- Takes an M6 bolt that comes up through a tank lid and holds down an oil cooler of 2.4 kg.
- Datum: the lid's surface. The cooler's foot is an aluminium channel whose 1.5 mm top wall lies 6 mm above the lid, with a 9.2 mm hole for this part.
- The channel's legs are 19 mm apart inside.
- Bolts vary in length, so a long one must be able to pass right through.
- Tightening torque is 4 N·m; the thin channel must not be crushed.
- It is fitted before the core goes through a furnace at about 600 °C, where the foot's clad surface melts and can act as filler.
- Four to a cooler: 24,000 a year.

If the channel took the bolt's clamping force, its thin top would bend. So the nut is 6 mm high and stands on the lid itself, and the force goes straight through it.

At 4 N·m the bolt pulls about 4 / (0.2 × 0.006) = 3.3 kN. The foot of the nut, 14 mm across inside its chamfer and 6.6 mm at the thread's mouth, has 120 mm², so it sees 28 MPa. The alloy, 6063, keeps about 90 MPa of yield after the furnace and brazes to the foot, which a plated steel nut would not.

It is turned from round bar at 15 mm, which leaves 2 mm to each leg. A 9 mm spigot fills the 1.5 mm wall and centres the nut while it is brazed. The M6 thread runs through all 7.5 mm and is open above. A small countersink at the bottom guides the bolt in.

CAD program (OpenSCAD, mm):

```openscad
// Foot nut.

$fn = 96;

FOOT_H = 7.5;
FOOT_T = 1.5;
NUT_D = 15;
NUT_CHAMFER = 0.5;
NUT_SPIGOT = 9;
NUT_THREAD = 6;
NUT_MOUTH_D = 6.6;
NUT_H = FOOT_H - FOOT_T;

// 90 degree countersink: as deep as it is wide
MOUTH_DEPTH = (NUT_MOUTH_D - NUT_THREAD) / 2;

module nut() {
    rotate_extrude()
        polygon([
            // countersunk mouth and chamfered body
            [NUT_MOUTH_D / 2, 0],
            [NUT_D / 2 - NUT_CHAMFER, 0],
            [NUT_D / 2, NUT_CHAMFER],
            [NUT_D / 2, NUT_H - NUT_CHAMFER],
            [NUT_D / 2 - NUT_CHAMFER, NUT_H],
            // spigot
            [NUT_SPIGOT / 2, NUT_H],
            [NUT_SPIGOT / 2, FOOT_H],
            // bore
            [NUT_THREAD / 2, FOOT_H],
            [NUT_THREAD / 2, MOUTH_DEPTH]
        ]);
}

nut();
```
